A robot's menu screen sits on its chest in a raised, heart-shaped surround. The surround also holds the chest's front skin to the frame behind it. The datum is the middle of the screen's glass, which leans back 12°; heights are vertical, depths horizontal.

- Screen: cover glass 128 × 122 × 2 mm, taped in flush; body 121 × 77 × 7 behind it, with a lead at its centre.
- Frame: flat upright plate 76 behind, with holes for M4 screws from the back at (±70, −1) and (±70, 65).
- Skin: curved, about 11 behind the datum at its centre; to be bonded. Its 160 × 96 window, centred 3 above the datum, must be hidden. So must its holes: 16 mm at (±70, 65) for two posts and 12 mm at (0, −75) for the microphone.
- Microphone: 9.7 mm diameter, 75 below the datum, hearing forward.
- Load: a 60 N push on the glass.
- Painted; 100 a year.

A doubly curved shape with posts and pockets, 100 times a year, is a print. I use ABS, which bonds to the skin and sands well, printed on its face with a light fill.

The surround rises from a heart outline 210 mm wide to a rim 2.5 mm outside the glass. That covers the skin's window and holes. The underside follows the skin's curve with a bond line between.

The glass lies in a 2 mm recess with 0.3 mm of play all round. Behind it a tub takes the screen's body, with a 50 × 24 opening for the lead.

Four 14 mm posts run back to the frame, each with a threaded insert for M4. A push on the upper half of the glass goes down these posts. The lower half has none behind it, so a push there levers on the lower pair and pulls on the upper one. At worst, 60 N square to the glass at its lower edge acts 76 mm from the lower posts' feet, and the pairs stand 66 mm apart: 60 × 76 / 66 = 69 N of pull on the upper pair. The lower pair bears that and the push itself, 69 + 59 = 128 N, and near a corner of the glass most of it falls on one post. With a light fill only the post's printed wall counts, 48 mm² at 1.2 mm thick: 128 / 48 = 2.7 MPa at most, which ABS bears easily. The posts can thus carry the whole push without the thin skin. The microphone sits in a pocket from behind and hears through a 2 mm port, too small to notice.

The part in build123d (millimetres):

```python
"""Heart. Its origin is the middle of the glass's face (the panel); z points out of the glass and y up along it, so both lean 12 degrees from the brief's depths and heights.
The constants are in the robot's upright axes: z up from the floor, -y forward."""

import functools
import math
from build123d import *

CHEST_ROWS = [(955, 101, 82, 82, 2.3, 0), (986, 102, 83, 83, 2.3, 0), (1017, 112, 89, 87, 2.4, 0), (1047, 126, 97, 91, 2.5, 0), (1077, 141, 106, 95, 2.7, 0), (1108, 153, 114, 98, 2.9, 0),
              (1145, 165, 119, 100, 3, 0), (1195, 169, 108, 98, 3.1, 0), (1230, 156, 91, 87, 3, 0), (1251, 125, 73, 72, 2.7, 0), (1264, 85, 51, 51, 2.3, 0), (1270, 35, 22, 22, 2, 0)]
SEAM_DRAFT = 3  # half shells lean in from their seam by so many degrees
GLUE = 0.15
PAINT_GAP = 0.04
HEART = [(0, 1218), (30, 1222), (66, 1228), (93, 1219), (105, 1189), (104, 1150), (93, 1115), (72, 1078), (40, 1053), (0, 1037)]  # one half: x, z
PANEL_W, PANEL_H, PANEL_N, PANEL_T, PANEL_Y, PANEL_Z, PANEL_TILT = 128, 122, 3.6, 2, -130, 1141, 12
CARRIER_Y = 54
HEART_POSTS = [(x, z) for x in (-70, 70) for z in (1140, 1206)]
POST_OD = 14
MIC_D = 9.7
MIC_Y = -125
MIC_Z = 1066
MIC_PORT = 2
SCREEN = (121, 77, 7)
UP, DOWN = (Align.CENTER, Align.CENTER, Align.MIN), (Align.CENTER, Align.CENTER, Align.MAX)
CUT = Mode.SUBTRACT


def at(point, way=(0, 0, 1), side=None):
    """A place whose z axis points along way."""
    return Location(Plane(point, side, way) if side else Plane(point, z_dir=way))


def oval(turn, n):
    """A point of the unit oval of fullness n."""
    c, s = math.cos(turn), math.sin(turn)
    r = (abs(c) ** n + abs(s) ** n) ** (-1 / n)
    return r * c, r * s


def ring(points):
    return Wire([Edge.make_spline(points, periodic=True, parameters=list(range(len(points) + 1)))])


def oval_points(a, b, n, count=36):
    return [Vector(a * u, b * v) for u, v in (oval(math.pi / 2 - 2 * math.pi * j / count, n) for j in range(count))]


def oval_face(a, b, n):
    return Face(ring(oval_points(a, b, n)[::-1]))


def blend(rows, count):
    """Rows at even steps, on curves that pass through the given ones and never overshoot them."""
    steps = [math.dist(a[:4], b[:4]) for a, b in zip(rows, rows[1:])]
    rates = [[(v - u) / h for u, v in zip(a, b)] for a, b, h in zip(rows, rows[1:], steps)]
    slopes = [rates[0], *([2 * p * q / (p + q) if p * q > 0 else 0 for p, q in zip(a, b)] for a, b in zip(rates, rates[1:])), rates[-1]]
    out = []
    for i in range(count):
        s, k = i * sum(steps) / (count - 1), 0
        while k < len(steps) - 1 and s > steps[k]:
            s, k = s - steps[k], k + 1
        t, h = s / steps[k], steps[k]
        out.append([(1 + 2 * t) * (1 - t) ** 2 * a + t * (1 - t) ** 2 * h * p + t * t * (3 - 2 * t) * b + t * t * (t - 1) * h * q for a, b, p, q in zip(rows[k], rows[k + 1], slopes[k], slopes[k + 1])])
    return out


def skin_point(row, turn):
    z, width, front, back, n, dip = row
    u, v = oval(turn, n)
    return Vector(width * u, v * ((front + back) / 2 + (back - front) / 2 * math.tanh(3 * v) / math.tanh(3)), z - dip * math.sin(turn) ** 2)


def skin(rows, inset=0.0, side=0, sections=30):
    """A smooth upright solid through the rows, its surface moved inward by inset; side -1 or 1 gives the front or back half, with draft from the seam."""
    fine, wires = blend(rows, 4 * sections + 1), []
    turns = [side * math.pi * j / 20 for j in range(21)] if side else [math.pi / 2 + math.pi * (j + 0.5) / 20 for j in range(40)]
    for k in range(0, len(fine), 4):
        points = []
        for turn in turns:
            point = skin_point(fine[k], turn)
            sideways = skin_point(fine[k], turn + 0.01) - skin_point(fine[k], turn - 0.01)
            normal = sideways.cross(skin_point(fine[min(k + 1, len(fine) - 1)], turn) - skin_point(fine[max(k - 1, 0)], turn)).normalized()
            point -= normal * inset + Vector(normal.X, 0, normal.Z) * side * point.Y * math.tan(math.radians(SEAM_DRAFT))
            points.append(Vector(point.X, 0, point.Z) if side and turn in (turns[0], turns[-1]) else point)
        if k in (0, len(fine) - 1):
            points = [Vector(p.X, p.Y, points[0].Z) for p in points]
        wires.append(Wire([Edge.make_spline(points, parameters=list(range(21))), Edge.make_line(points[-1], points[0])]) if side else ring(points))
    return Solid.make_loft(wires)


@functools.cache
def chest_body(side, inset=0.0):
    return skin(CHEST_ROWS, inset, side)


@functools.cache
def wall_plane(body, start, way):
    """The plane that touches a body where a line from inside leaves it; z points out, y upward."""
    point, normal = max(body.find_intersection_points(Axis(start, way)), key=lambda hit: hit[0].dot(Vector(way)))
    normal *= math.copysign(1, normal.dot(Vector(way)))
    return Plane(point, Vector(0, 0, 1).cross(normal), normal)


PANEL = Plane((0, PANEL_Y, PANEL_Z), (1, 0, 0), (0, -math.cos(math.radians(PANEL_TILT)), math.sin(math.radians(PANEL_TILT))))


def heart_mound():
    """The heart rises from its outline on the chest to the rim of the panel."""
    line = Edge.make_spline([(x, 0, z) for x, z in HEART])
    side = [wall_plane(chest_body(-1), (p.X, -1, p.Z), (0, -1, 0)).origin - Vector(0, 3, 0) for p in (line.position_at(j / 18) for j in range(19))]
    foot = side + [Vector(-p.X, p.Y, p.Z) for p in side[-2:0:-1]]
    rim = [PANEL.from_local_coords(p) for p in oval_points(PANEL_W / 2 + 2.5, PANEL_H / 2 + 2.5, PANEL_N)]
    rings = [ring([Vector(p.X + (q.X - p.X) * t, p.Y + (q.Y - p.Y) * (1.5 * t - 0.5 * t * t), p.Z + (q.Z - p.Z) * t) for p, q in zip(foot, rim)]) for t in (0, 0.5, 1)]
    root = ring([Vector(p.X, -60, p.Z) for p in foot])
    return Solid(Shell([Face(root), *Shell.make_loft([root, rings[0]]).faces(), *Shell.make_loft(rings).faces(), Face(rings[-1])])).fix()


own, deep = PANEL.location.inverse(), PANEL_T + SCREEN[2] + GLUE
with BuildPart() as heart:
    add(own * (heart_mound() - chest_body(-1, -GLUE - PAINT_GAP)))
    with BuildSketch(Plane.XY.offset(-PANEL_T)):  # the screen's tub and its posts
        RectangleRounded(SCREEN[0] + 6, SCREEN[1] + 6, 3)
    extrude(amount=-SCREEN[2] - 4)
    posts = [own * at((x, -CARRIER_Y - PAINT_GAP, z), (0, -1, 0)) for x, z in HEART_POSTS]
    for post, (x, z) in zip(posts, HEART_POSTS):
        with Locations(post):
            Cylinder(POST_OD / 2, 4 - CARRIER_Y - wall_plane(chest_body(-1), (x, -1, z), (0, -1, 0)).origin.Y, align=UP)
    extrude(oval_face(PANEL_W / 2 + 0.3, PANEL_H / 2 + 0.3, PANEL_N), -PANEL_T, mode=CUT)
    with BuildSketch():
        RectangleRounded(SCREEN[0] + 0.6, SCREEN[1] + 0.6, 5)
    extrude(amount=-deep, mode=CUT)
    Box(50, 24, 20, align=DOWN, mode=CUT)  # for the screen's lead
    with Locations(*posts):
        Cylinder(2.5, 22, mode=CUT)  # heat-set inserts M4
    with Locations(own * at((0, MIC_Y - GLUE, MIC_Z), (0, -1, 0))):  # the microphone's pocket and port
        Cylinder(MIC_D / 2 + 0.25, 40, align=DOWN, mode=CUT)
        Cylinder(MIC_PORT / 2, 40, mode=CUT)

result = heart.part
```
